In each hand of a service robot one small servo closes all five fingers by winding in five cords. This part is the winder. Lengths are from the servo's face.

- Servo shaft: 6 mm, with a flat 2.5 mm from its axis, 5.3 mm long. Continuous torque 0.2 N m, to which it is limited.
- Cords: 0.6 mm braid. Each must come in 14 mm within one turn and be pulled with at least 15 N.
- Cords must not climb over each other, and each is tightened and secured singly.
- The palm has an open saddle, 3.25 mm wide in a post of 10 mm, that starts at 13.25 mm. It is there to keep the cords' pull off the servo's bearing.
- Room: 16 mm across, up to 16.5 mm from the servo.
- 120 a year.

Pull and travel both hang on the drum's diameter. At 4 mm, the cords wind at a radius of 2.3 mm: 0.2 N m / 2.3 mm = 87 N, or 17 N each. The 14 mm come in over 350 degrees, just under one turn.

The drum is 6 mm long, between a 14 mm hub and a 9 mm rim. Five 1 mm holes in the hub's drum side take one cord each, to be drawn taut and knotted.

The holes aren't in the rim, because the part stands 1 mm off the servo, so its rim ends 0.25 mm short of the saddle's post, and knots, about 2 mm thick, would jam there. They are 5 mm from the axis and 60 degrees apart, with the set screw in the sixth place. Each meets a 2.5 mm hole, 3 mm deep, drilled from the hub's outside halfway along it, where the knot sits. A needle holds the knot's loop down in there while it is pulled tight, so that the cord stays taut.

The last cord has 240 degrees on the drum before the servo turns and 590 after: nine strands side by side need 5.4 mm, and on a 4 mm drum the cords would climb. The cord with the most on the drum is laid nearest the rim, so that none crosses another. A hub of 5.5 mm and a rim of 0.5 mm leave the drum its 6 mm, with the pin in its saddle.

The hub's bore is 6 mm and 4.5 mm deep, of which the shaft fills 4.3 mm, with a tapped M3 hole for a set screw on the shaft's flat. Beyond the rim a 3 mm pin runs in the saddle. Even without it, and with the five cords close to the rim, the drum's root would see only 87 x 4.5 / 6.3 = 62 MPa of bending and 200 / 12.6 = 16 MPa of shear from the torque, together 68 MPa, so aluminium will do.

All steps are round, so it is turned from bar and tumbled, which takes off edges that would cut the braid. Tumbling doesn't reach the inner ends of the cords' holes, so these are rounded with abrasive cord.

CAD program (FreeCAD, mm):

```python
"""Spool."""

import FreeCAD as App
import Part
from FreeCAD import Vector

Y = Vector(0, 1, 0)
Z = Vector(0, 0, 1)
SMALL_OUTPUT = (6, 2.5, 11)
SPOOL_HUB = (14, 5.5)
SPOOL_DRUM = (4, 11.5)
SPOOL_RIM = (9, 12)
SPOOL_PIN = (3, 15)
SPOOL_BORE_L = 4.5
SPOOL_SET_Z = 2.5
SPOOL_EYE = (1, 5)
SPOOL_KNOT = (2.5, 3)  # the hole for a knot: diameter, depth from the hub's outside


def rod(start, way, d, length):
    return Part.makeCylinder(d / 2, length, start, way)


def turned(profile):
    """A solid of revolution about z from (diameter, z) corners."""
    points = [Vector(d / 2, 0, z) for d, z in profile]
    face = Part.Face(Part.makePolygon(points + points[:1]))
    return face.revolve(Vector(0, 0, 0), Z, 360)


SPOOL_EYE_WAYS = [App.Rotation(Z, 60 * k).multVec(Y) for k in range(1, 6)]  # the set screw has the sixth place


def make_spool():
    """About z, from the hub's end, which stands 1 mm off the servo's face; five tendons wind between its hub and its rim."""
    (hub_d, hub), (drum_d, drum), (rim_d, rim), (pin_d, end), bore = SPOOL_HUB, SPOOL_DRUM, SPOOL_RIM, SPOOL_PIN, SMALL_OUTPUT[0]
    part = turned([(0, SPOOL_BORE_L), (bore, SPOOL_BORE_L), (bore, 0.3), (bore + 0.6, 0), (hub_d - 0.6, 0), (hub_d, 0.3), (hub_d, hub), (drum_d, hub), (drum_d, drum), (rim_d, drum),
                   (rim_d, rim), (pin_d, rim), (pin_d, end - 0.3), (pin_d - 0.6, end), (0, end)])
    part = part.cut(rod(Vector(0, 0, SPOOL_SET_Z), Y, 3, hub_d))
    for out in SPOOL_EYE_WAYS:  # each tendon is drawn taut through its own eye, and its knot sits inside the hub
        part = part.cut(rod(out * SPOOL_EYE[1] + Z * hub, Vector(0, 0, -1), SPOOL_EYE[0], hub / 2))
        part = part.cut(rod(out * (hub_d / 2 - SPOOL_KNOT[1]) + Z * (hub / 2), out, SPOOL_KNOT[0], hub_d))
    return part


result = make_spool()
Part.show(result)
```
